Both ends of every 26.2 mm cell in a backup battery need a conductor that takes 50 A for a few minutes down to a copper plate, onto which it will be laser-welded from above. Measured from the cell's axis at its end face, the plate's top is 15 mm below, is 15 mm wide, starts no more than 0.5 mm out from the cell and reaches at least 3.5 mm out; the contact is a 12 mm button on one end, ringed by 0.5 mm card of 25 mm diameter that lies flush with it and insulates the can, and the flat can on the other, ribs of the lid come down to 8.7 above the axis, and the next cell's conductor shares a 7 mm gap, with cells varying by ±0.5 mm in length. Halfway along the module the gap is 11 mm, and a screw post 9.1 mm thick stands in its middle, 13.5 mm to the side of the cell's axis. Sixteen to a module make 800,000 a year.

The current wants width, and the laser wants thin metal. I choose 0.3 mm copper, 22 mm wide: 50 / 6.6 = 7.6 A/mm², fair for a few minutes. A progressive die cuts and bends it, then it is tumbled and nickel-plated for welding.

The leg lies flat on the cell's end, from 6 mm above the axis, well under the ribs, to the plate below. One shape covers button and can alike. On the button's end only the card ring keeps the leg off the can, which is the minus pole, so the ring must be on before the tab. At the bottom it turns away from the cell on a 0.5 mm inside radius into a foot, which the laser can reach from above.

The foot ends 3.2 mm from the cell. Two of them leave 0.6 mm in the 7 mm gap, which still clears, by 0.1 mm, when both cells are 0.5 mm over length, so long as each is set centred on its place. It is not located lengthwise, so it lies wherever the cell puts it on the plate. It tapers to 16 mm, which passes the screw post by 0.7 mm, and the top corners are rounded to 4 mm. The plate is narrower still, so the welds keep to its 15 mm.

The model, in CadQuery:

```python
"""Cell tab. Thin nickel-plated copper. It lies on the cell's end, x = 0, and its foot turns away from the cell."""

import cadquery as cq

CELL_Z = 23.3
TAB_T, TAB_W, TAB_TOP, TAB_CORNER, TAB_R = 0.3, 22, 6, 4, 0.5
FOOT_L, FOOT_W = 3.2, 16  # a tab's foot lies anywhere on its link, and so takes a cell of +-0.5 in length
LINK_T = 0.76
BOARD_Z = 5.5
BOARD_T = 2
BOARD_TOP = BOARD_Z + BOARD_T
TAB_DROP = CELL_Z - BOARD_TOP - LINK_T

knee, heel = -TAB_DROP + TAB_R + TAB_T, TAB_R + TAB_T

# the bent strip, at full width
tab = (
    cq.Workplane("XZ")
    .moveTo(TAB_T, TAB_TOP)
    .lineTo(TAB_T, knee)
    .tangentArcPoint((heel, -TAB_DROP + TAB_T), relative=False)
    .lineTo(FOOT_L, -TAB_DROP + TAB_T)
    .lineTo(FOOT_L, -TAB_DROP)
    .lineTo(heel, -TAB_DROP)
    .tangentArcPoint((0, knee), relative=False)
    .lineTo(0, TAB_TOP)
    .close()
    .extrude(TAB_W / 2, both=True)
    .edges("|X and >Z")
    .fillet(TAB_CORNER)
)

# the foot narrows from the heel to its end
plan = (
    cq.Workplane("XY", origin=(0, 0, -TAB_DROP))
    .polyline([
        (0, -TAB_W / 2),
        (heel, -TAB_W / 2),
        (FOOT_L, -FOOT_W / 2),
        (FOOT_L, FOOT_W / 2),
        (heel, TAB_W / 2),
        (0, TAB_W / 2),
    ])
    .close()
    .extrude(TAB_DROP + TAB_TOP)
)

result = tab.intersect(plan)
```
